Nineteen keys carry a gloved finger's push of up to 4 N from an embossed film down to switches 2.5 mm high on a board; 3,000 sets are needed a year. In mm right of and below the top left key, twelve keys stand three by four at 16 pitch, others at (53, 48) and (74.5, 24.5), all in 12.6 round panel holes, one at (93.5, −7) in an 18.6 hole, and four arrows 15 around (74.5, 24.5) in triangular holes of 9.4 side. Above the board, the panel's back is at 8 and the film's raised pillows at 11.3; panel posts end 1.0 above it at (8, 8), (24, 40), (92, 46) and (75, −10), and 6 mm bosses reach it at (58, −8), (−16, −10), (30, 64) and (88, 64).

Nineteen loose keys would each need placing and guiding, so I join them in one silicone mat, 114 × 76 mm, made by rubber moulding. The mat is 1.2 mm thick; the posts squeeze it by 0.2 mm and hold it on the board. It stops short of three of the bosses, and a 7 mm hole lets the fourth through.

Each key hangs on a conical web a little over 0.6 mm thick, which lets it sink and return. Around a 12 mm key the web is 14.4 mm across, so at 16 mm pitch 1.6 mm of flat mat remains between neighbours.

The underside of each key is 2.8 mm above the board. That leaves 0.3 mm over the switch, so a resting key does not press it. A flat underside would shut in the air under each key: sinking those 0.3 mm would squeeze the 340 mm³ under a 12 mm key by 11%, which would take about 1.5 N of the finger's 4 N, and air that leaked out would slow the key's return. So eight grooves 2 mm wide and 0.3 mm deep lead from the hollows under the keys to the mat's left and right edges, and let the air out and back in. They keep clear of the posts. The top reaches 11.3 mm, right under the film, and on the round keys its rim is rounded to fit the pillow.

The arrow keys start as 10 mm round bases on the same kind of web. At 5 mm, below the panel, they become triangles of 8.3 mm side that pass through its holes.

The part in FreeCAD (millimetres):

```python
"""Number keys, seen from the front: x to the right, y upward, z from the board. The top left key is at (40, -24)."""

import math
import FreeCAD as App
import Part
from FreeCAD import Vector

KEY_BOARD_Z = -10.5
KEY_PITCH = 16
CURSOR = (114.5, -48.5)
ARROW_STEP = 15
EMBOSS = 0.8
NUMBER_KEYS = [(40 + KEY_PITCH * i, -24 - KEY_PITCH * k, 12) for k in range(4) for i in range(3)]
NUMBER_KEYS += [(93, -72, 12), (*CURSOR, 12), (133.5, -17, 18)]
ARROWS = [App.Placement(Vector(*CURSOR, 0), App.Rotation(Vector(0, 0, 1), 90 * k))
          * App.Placement(Vector(ARROW_STEP, 0, 0), App.Rotation()) for k in range(4)]
ARROW_KEYS = [(a.Base.x, a.Base.y, 10) for a in ARROWS]
KEY_SCREWS = [(-138, -14), (-138, -100), (24, -14), (24, -108), (98, -16), (70, -88), (128, -88)]
GROOVE_W, GROOVE_DEPTH = 2, 0.3
# Air grooves: from x, to x, y. Each joins a row of hollows to the mat's left or right edge, clear of the posts.
AIR_GROOVES = [(31, 72, -24), (31, 72, -40), (31, 72, -56), (31, 93, -72),
               (133.5, 145, -17), (114.5, 145, -33.5), (99.5, 145, -48.5), (114.5, 145, -63.5)]


def round_upright_edges(solid, radius):
    return solid.makeFillet(radius, [e for e in solid.Edges if e.BoundBox.ZLength > 1])


def key(x, y, r, high):
    """A round key with a flared foot and a rounded top edge."""
    foot = Part.makeCone(r + 1.2, r, 2, Vector(x, y, 1))
    stem = Part.makeCylinder(r, high - 3, Vector(x, y, 3))
    stem = stem.makeFillet(0.7, [e for e in stem.Edges if e.CenterOfMass.z > high - 0.01])
    return foot.fuse(stem)


def arrow(radius, z0, z1):
    """A triangle pointing along +x, with rounded corners."""
    corners = [Vector(radius * math.cos(math.radians(a)), radius * math.sin(math.radians(a)), z0)
               for a in (0, 120, 240, 0)]
    solid = Part.Face(Part.makePolygon(corners)).extrude(Vector(0, 0, z1 - z0))
    return round_upright_edges(solid, 0.8)


size = (114, 76)
at = (88, -43.5)

top = EMBOSS - KEY_BOARD_Z
plate = Part.makeBox(*size, 1.2, Vector(at[0] - size[0] / 2, at[1] - size[1] / 2, 0))
plate = round_upright_edges(plate, 3)

bodies = []
cuts = []
for x, y, d, high in [(*k, top) for k in NUMBER_KEYS] + [(*k, 5) for k in ARROW_KEYS]:
    r = d / 2
    bodies.append(key(x, y, r, high))
    cuts.append(Part.makeCone(r + 1, r - 0.6, 2.8, Vector(x, y, 0)))

bodies += [arrow(4.8, 5, top).transformed(a.toMatrix()) for a in ARROWS]
cuts += [Part.makeCylinder(7 / 2, 2, Vector(x, y, 0)) for x, y in KEY_SCREWS]
cuts += [Part.makeBox(x1 - x0, GROOVE_W, GROOVE_DEPTH, Vector(x0, y - GROOVE_W / 2, 0)) for x0, x1, y in AIR_GROOVES]

result = plate.multiFuse(bodies).cut(cuts).removeSplitter()
Part.show(result)
```
